In each jaw drive of our gripper, a steel slider pushes a toggle link. As the link locks, it presses the slider upward with 4.7 kN. Something above must take this force while the slider runs along it.

Take the middle of the span as datum, with X along the stroke and Y across:
- Two aluminium blocks carry your part. Their level tops begin at Y = ±31 and have M6 threads, 18 deep, at X = ±10, Y = ±40.
- The slider is 32 mm wide, with a 13 mm slot in its middle, so two lands touch. Its top runs 0.05 mm below the blocks' tops, for 64 mm at 100 mm/s.
- The force acts at about X = +1.5.
- A sensor stands on top of one block, from Y = 49 outward.

Nobody will grease it. Two per gripper, 600 a year.

Steel sliding under load without grease wants bronze above it. The part is a plain block of phosphor bronze, 40 by 96 by 10 mm, milled from flat bar and tumbled. Its ends stop at 48 mm, 1 mm short of the sensor.

Four solid lubricant plugs, 8 mm across, sit over the slider's two lands at Y = ±10. Two of them are almost above the point where the force acts.

The plugs also make the weakest section. Each land pushes with 2,350 N about 29 mm inside the screws, which makes 67,600 Nmm. Between the plug holes (40 − 16) × 10² / 6 = 400 mm³ is left, so the stress is 169 MPa. That calls for drawn bar, not cast bronze.

Four M6 screws hold it down with 1.2 kN each. M6x25 leaves 15 mm in the blocks' threads.

CAD program (FreeCAD, mm):

```python
"""Bridge."""

import FreeCAD as App
import Part
from FreeCAD import Vector

CLEAR = {3: 3.4, 4: 4.5, 5: 5.5, 6: 6.6, 8: 9, 10: 11, 12: 13.5, 16: 17.5, 20: 22}


def grid(w, h, about=(0, 0)):
    return [(about[0] + u, about[1] + v) for u in sorted({-w / 2, w / 2}) for v in sorted({-h / 2, h / 2})]


def drilled(points, d, thickness):
    return [Part.makeCylinder(d / 2, thickness + 2, Vector(x, y, -1)) for x, y in points]


BRIDGE_SIZE = (40, 96, 10)
BRIDGE_PITCH = (20, 80)
BRIDGE_PLUGS, BRIDGE_PLUG_D = grid(13, 20, (-6, 0)), 8  # solid lubricant over the pusher's two lands

blank = Part.makeBox(*BRIDGE_SIZE, Vector(-BRIDGE_SIZE[0] / 2, -BRIDGE_SIZE[1] / 2, 0))
corners = [e for e in blank.Edges if e.BoundBox.ZLength > BRIDGE_SIZE[2] / 2]
blank = blank.makeFillet(4, corners)

screw_holes = drilled(grid(*BRIDGE_PITCH), CLEAR[6], BRIDGE_SIZE[2])
lubricant_plugs = drilled(BRIDGE_PLUGS, BRIDGE_PLUG_D, BRIDGE_SIZE[2])

result = blank.cut(screw_holes + lubricant_plugs)
Part.show(result)
```
